- Four a year are needed of this front edge for a museum bench. It covers the raw edge of the plywood top and hides the leads clipped beneath it.
- Datum: middle of the length, upper face of the bench, front face of the apron.
- Plywood top: 1,130 long, 25 thick, its front edge 10 mm behind the apron's front face, upper faces flush.
- Lead clips reach 13 mm below the plywood.
- A sheet bracket, 1.5 thick, is screwed to the back with two 2.9 × 13 screws, at 191 and 165 mm left of the middle and 40 mm below the upper face. A tug on its lead pulls each screw with about 55 N.
- A visitor may sit on the edge: 800 N, downward. Hands and legs rub along it.

This edge is handled all day, so it is solid maple, planed, sawn to 1,130 mm and routed. Its two front edges, the outer edges of both ends and the lower back edge have a 1 mm chamfer. Hands and legs meet them all, and a chamfer on the front edges alone would leave the others sharp. The rebate's own edges stay square, to meet the plywood.

The section is 20 × 55 mm. A rebate 10 mm deep and 25 mm high takes the plywood's edge, so the joint is glued on two faces. It sets itself flush only if the rebate is as high as the plywood is thick, and a 25 mm sheet can be up to about 1 mm off: measure the sheet and rout the rebate to it. If a sitter loads only 300 mm of it, the upright glue face sees 800 / (25 × 300) = 0.11 MPa, far below what wood glue holds.

Below the plywood 30 mm of apron remain, which hides the 13 mm clips and gives the bracket full 20 mm wood. The bracket's screws enter by 11.5 mm. Their 2 mm pilots are 14 mm deep and stop 6 mm short of the front face.

CAD program (build123d, mm):

```python
"""Apron, laid on its front face: y runs down from the upper face, z back from the front face."""

from build123d import *

WOOD_PILOT = {3: 2, 4: 2.8, 5: 3.5}
PILOT = 14
BENCH = 640
BENCH_X = 450
BENCH_L = 1130
TOP_T = 25
APRON_T, APRON_H, APRON_CHAMFER, REBATE = 20, 55, 1, 10
LEAD_X = 272
BRACKET_Z = BENCH - 72
BRACKET_SCREWS = ((-13, 32), (13, 32))
UNDER = (Align.CENTER, Align.CENTER, Align.MAX)


def drilled(d, depth):
    """A blind hole, down from each location."""
    Cylinder(d / 2, depth, align=UNDER, mode=Mode.SUBTRACT)


APRON_PILOTS = [(LEAD_X - BENCH_X + x, BENCH - BRACKET_Z - z, APRON_T) for x, z in BRACKET_SCREWS]

with BuildPart() as apron:
    Box(BENCH_L, APRON_H, APRON_T, align=(Align.CENTER, Align.MIN, Align.MIN))
    chamfer(apron.edges(), APRON_CHAMFER)  # before the rebate, whose edges stay square against the plywood
    with Locations((0, 0, APRON_T)):
        Box(BENCH_L, TOP_T, REBATE, align=(Align.CENTER, Align.MIN, Align.MAX), mode=Mode.SUBTRACT)
    with Locations(*APRON_PILOTS):
        drilled(WOOD_PILOT[3], PILOT)

result = apron.part
```
